A full wafer-frame cassette is lifted with one hand by a pair of folding handles whose grips meet above its middle. Each handle turns on a 3 mm rod between tray walls 100 mm apart; the two rods are parallel and 40 mm apart. The rod's axis is 4.5 mm above the tray floor and 4.5 mm below the stacking face, and the folded handle must stay between these two levels. Outward from the rod, 112 mm of tray is free. Each handle carries 125 N in a lift. It is wiped with isopropanol and dried at 80 °C. The line needs 6,000 a year, and one shape should serve both sides.

At 6,000 a year a small mould pays, and glass-filled nylon gives the stiffness. The handle is a U, 97 mm wide and 98 mm over its bosses, which leaves 1 mm to each tray wall. Its 8 mm thickness leaves 0.5 mm above and below at the rod. The grip's outer edge lies 54 mm out at its middle and slants 5 degrees; between the legs there are 79 mm for the fingers.

A solid 9 x 8 mm bar would cool slowly and sink. Pockets from both faces leave 2 mm walls on a 2 mm web, with thin cross ribs. The mould parts in the middle of the web, with 1 degree of draft each way. Both faces are alike, so the handle turned over fits the other rod.

With 125 N at the middle of the 88 mm between legs, the grip sees about 30 MPa. The eyes are 3.2 mm, for free turning on the rod.

The model, in CadQuery:

```python
"""Handle. A ribbed U of H section with a slanted grip. It turns about y, and the mould parts at z = 0."""

from math import cos, radians, tan
import cadquery as cq

EDGE_R = 0.5
HANDLE_W, REACH, HANDLE_BAR, HANDLE_T, HANDLE_R = 97, 54, 9, 8, 12
GRIP_SLANT, BOSS_D, BOSS_L = 5, 7, 10  # the longer leg, at +y, goes to the end where the frames are loaded
WALL, POCKET_R = 2, 0.8
LEG_RIB_T, LEG_RIB_X, GRIP_RIB_T, GRIP_RIB_Y = 1.5, 30, 1.2, 15
WEB, EYE_D, DRAFT = 2, 3.2, 1
SLOPE = tan(radians(GRIP_SLANT))


def slanted_box(reach, half, corner_r, inset=0, left=-2 * HANDLE_T):
    """Wire of the handle's outline, or of its opening, with round corners at the grip."""
    reach, half = reach - inset / cos(radians(GRIP_SLANT)), half - inset
    points = [(left, -half), (reach - half * SLOPE, -half), (reach + half * SLOPE, half), (left, half)]
    wire = cq.Wire.makePolygon([cq.Vector(x, y, 0) for x, y in points], close=True)
    return wire.fillet2D(corner_r - inset, sorted(wire.Vertices(), key=lambda v: v.X)[-2:])


eye_r, outer, inner = HANDLE_T / 2, HANDLE_W / 2, HANDLE_W / 2 - HANDLE_BAR

# The outline widens from the rim to the parting plane, the opening from there to the rim
rim_inset = eye_r * tan(radians(DRAFT))
outline = (
    cq.Workplane("XY")
    .workplane(offset=-eye_r)
    .placeSketch(cq.Sketch().face(slanted_box(REACH, outer, HANDLE_R, inset=rim_inset)))
    .extrude(eye_r, taper=-DRAFT)
    .mirror("XY")
)
opening = (
    cq.Workplane("XY")
    .placeSketch(cq.Sketch().face(slanted_box(REACH - HANDLE_BAR, inner, HANDLE_R - HANDLE_BAR)))
    .extrude(HANDLE_T, taper=-DRAFT)
)
leg_ends = cq.Workplane("XY", origin=(-HANDLE_T, 0, 0)).box(
    2 * REACH, 2 * HANDLE_W, 2 * HANDLE_T, centered=(False, True, True)
)

# Pockets between the eyes and the cross ribs
rib_corners = cq.selectors.BoxSelector(
    (0, -HANDLE_W, -1), (LEG_RIB_X + WALL, HANDLE_W, 1)
) + cq.selectors.BoxSelector(
    (0, -GRIP_RIB_Y - WALL, -1), (2 * REACH, GRIP_RIB_Y + WALL, 1)
)
pocket_plan = (
    cq.Sketch()
    .face(slanted_box(REACH, outer, HANDLE_R, inset=WALL, left=BOSS_D / 2))
    .face(slanted_box(REACH - HANDLE_BAR, inner, HANDLE_R - HANDLE_BAR, inset=-WALL), mode="s")
    .push([(LEG_RIB_X, 0)])
    .rect(LEG_RIB_T, HANDLE_W, mode="s")
    .reset()
    .push([(REACH, -GRIP_RIB_Y), (REACH, GRIP_RIB_Y)])
    .rect(2 * HANDLE_BAR, GRIP_RIB_T, mode="s")
    .reset()
    .vertices(rib_corners)
    .fillet(POCKET_R)
    .reset()
)
web = cq.Workplane("XY").rect(4 * REACH, 2 * HANDLE_W).extrude(WEB / 2)
pockets = cq.Workplane("XY").placeSketch(pocket_plan).extrude(HANDLE_T, taper=-DRAFT).cut(web)

# Upper half, with its floors and rims rounded, then the whole
handle = (
    outline.intersect(leg_ends)
    .cut(opening)
    .cut(pockets)
    .faces("+Z")
    .edges()
    .fillet(EDGE_R)
    .mirror("XY", union=True)
)

# Round ends, bosses and eyes
round_end = (
    cq.Workplane("XZ")
    .moveTo(0, -eye_r)
    .lineTo(0, -HANDLE_T)
    .lineTo(2 * REACH, -HANDLE_T)
    .lineTo(2 * REACH, HANDLE_T)
    .lineTo(0, HANDLE_T)
    .lineTo(0, eye_r)
    .threePointArc((-eye_r, 0), (0, -eye_r))
    .close()
    .extrude(HANDLE_W, both=True)
)
handle = handle.intersect(round_end)
for y in (-(outer + inner) / 2, (outer + inner) / 2):
    boss = cq.Workplane("XZ", origin=(0, y, 0)).circle(BOSS_D / 2).extrude(BOSS_L / 2, both=True)
    handle = handle.union(boss)
eyes = cq.Workplane("XZ").circle(EYE_D / 2).extrude(HANDLE_W, both=True)

result = handle.cut(eyes)
```
